The left end housing of a laminator needs a wall round its edge, 400 a year. Positions are from the middle of the housing's depth, its bottom, and the inner face of its side plate. The housing is 345 mm deep and 296 mm high. Its top runs level from the rear to 44 mm in front of the middle, then slopes to the front at a height of 173 mm. The wall surrounds the 6.35 mm side plate; a separate floor closes the bottom. A removable cover lies 63.8 mm out, held by M4 screws 10 mm inside the outline: halfway up the rear, 126 mm rearward on the top, and at the middle of the slope and of the front. A nut with a 16 mm body and a 28 mm flange passes through the top, 20 mm rearward and 32.5 mm out. Its thrust goes into a bridge on the side plate, so the wall carries only handling loads indoors.

With no thrust to carry, the wall can be sheet: 2.28 mm DC01, laser cut, folded, welded to the side plate and powder coated. One strip makes the rear, top, slope and front with three folds, so there are no corner welds to dress where the operator sees them.

The cover needs something to screw to. Each of the four straights therefore has a lip turned inward, 20 mm wide, with its face 63.8 mm out. The lips are mitred and stop 1 mm short of the straight at each end, so they don't collide when the strip is folded. All bends have a 2 mm inside radius.

Each lip has one 5.4 mm hole for an M4 clinch nut, as the sheet is too thin for a useful thread. The hole in the top is 19 mm: 1.5 mm clear round the nut's body, and well hidden under its 28 mm flange.

CAD program (OpenSCAD, mm):

```openscad
// Left rim.

$fn = 96;
eps = 0.1;

BEND_R = 2;
CLINCH_D = 5.4;
NIP_Y = 20;
HOUSING_W = 65;
HOUSING_D = 345;
HOUSING_H = 296;
KNEE_H = 173;
SLOPE_Y = -44;
RIM_T = 2.28;
COVER_T = 1.21;
LIP_W = 20;
LIP_GAP = 1;
RIM_W = HOUSING_W - COVER_T;
RIM_R = BEND_R + RIM_T;
OUTLINE = [[HOUSING_D / 2, 0], [HOUSING_D / 2, HOUSING_H], [SLOPE_Y, HOUSING_H],
           [-HOUSING_D / 2, KNEE_H], [-HOUSING_D / 2, 0]];
SCREW_U = HOUSING_W / 2;
NUT_HOLE_D = 19;
RIM_SCREWS = [0, -62, 0, 0];  // along each edge, from its middle

// The rim's four flat walls, from the rear bottom to the front bottom.
ways = [for (i = [0:3]) (OUTLINE[i + 1] - OUTLINE[i]) / norm(OUTLINE[i + 1] - OUTLINE[i])];
setback = [0, for (i = [0:2]) RIM_R * tan(acos(ways[i] * ways[i + 1]) / 2), 0];
rim_straights = [for (i = [0:3]) [OUTLINE[i] + ways[i] * setback[i],
                                  OUTLINE[i + 1] - ways[i] * setback[i + 1]]];

function lip_length(s) = norm(s[1] - s[0]) - 2 * LIP_GAP;

// A bend's arc, from the wall up to the lip.
function bend(r) =
    [for (i = [0:$fn / 4]) let (a = 180 - i * 360 / $fn)
        [RIM_R + r * cos(a), -RIM_R + r * sin(a)]];

// On a housing's outer face: x along the edge from p to q, y inward.
module edge_plane(p, q) {
    middle = (p + q) / 2;
    way = q - p;
    translate([middle.x, middle.y, RIM_W])
        rotate(atan2(way.y, way.x))
            children();
}

// A profile drawn inward and up, run along the edge and into the gaps at its ends.
module along_edge(length) {
    rotate([90, 0, 90])
        linear_extrude(length + LIP_GAP, center = true)
            children();
}

// The housing's face with rounded corners, carried on below its open bottom.
module housing_face(inset = 0) {
    offset(r = RIM_R - inset)
        offset(delta = -RIM_R)
            polygon([for (p = OUTLINE) [p.x, p.y == 0 ? -2 * RIM_R : p.y]]);
}

module housing_block() {
    linear_extrude(RIM_W)
        difference() {
            housing_face();
            translate([-HOUSING_D, -HOUSING_H])
                square([2 * HOUSING_D, HOUSING_H]);
        }
}

// The room inside the walls and under the lips.
module hollow() {
    difference() {
        translate([0, 0, -eps])
            linear_extrude(RIM_W + 2 * eps)
                housing_face(RIM_T);
        for (s = rim_straights)
            edge_plane(s[0], s[1])
                along_edge(lip_length(s))
                    polygon(concat(bend(BEND_R),
                                   [[LIP_W + 1, -RIM_T], [LIP_W + 1, 1], [0, 1]]));
    }
}

// What the bends leave free along the outer edges.
module outer_bends() {
    for (s = rim_straights)
        edge_plane(s[0], s[1])
            along_edge(lip_length(s))
                polygon(concat(bend(RIM_R), [[RIM_R, 1], [-1, 1], [-1, 0]]));
}

// A mitred flange that the cover is screwed to, seen from above.
module lip_outline(length) {
    end = length / 2;
    mitre = LIP_W - RIM_R;
    polygon([[-end, -1], [end, -1], [end, RIM_R], [end - mitre, LIP_W],
             [mitre - end, LIP_W], [-end, RIM_R]]);
}

// Everything around the lips, from the top of the walls up.
module lip_surroundings() {
    difference() {
        translate([-HOUSING_D, -HOUSING_H, RIM_W - RIM_R])
            cube([2 * HOUSING_D, 3 * HOUSING_H, RIM_R + 1]);
        for (s = rim_straights)
            edge_plane(s[0], s[1])
                translate([0, 0, -RIM_R - 1])
                    linear_extrude(RIM_R + 3)
                        lip_outline(lip_length(s));
    }
}

module right_rim() {
    difference() {
        housing_block();
        hollow();
        outer_bends();
        lip_surroundings();
        // screws
        for (i = [0:3])
            edge_plane(OUTLINE[i], OUTLINE[i + 1])
                translate([RIM_SCREWS[i], LIP_W / 2, -RIM_T - eps])
                    cylinder(h = RIM_T + 2 * eps, d = CLINCH_D);
        // nut hole
        translate([NIP_Y, HOUSING_H + eps, SCREW_U])
            rotate([90, 0, 0])
                cylinder(h = RIM_T + 2 * eps, d = NUT_HOLE_D);
    }
}

mirror([1, 0, 0]) right_rim();
```
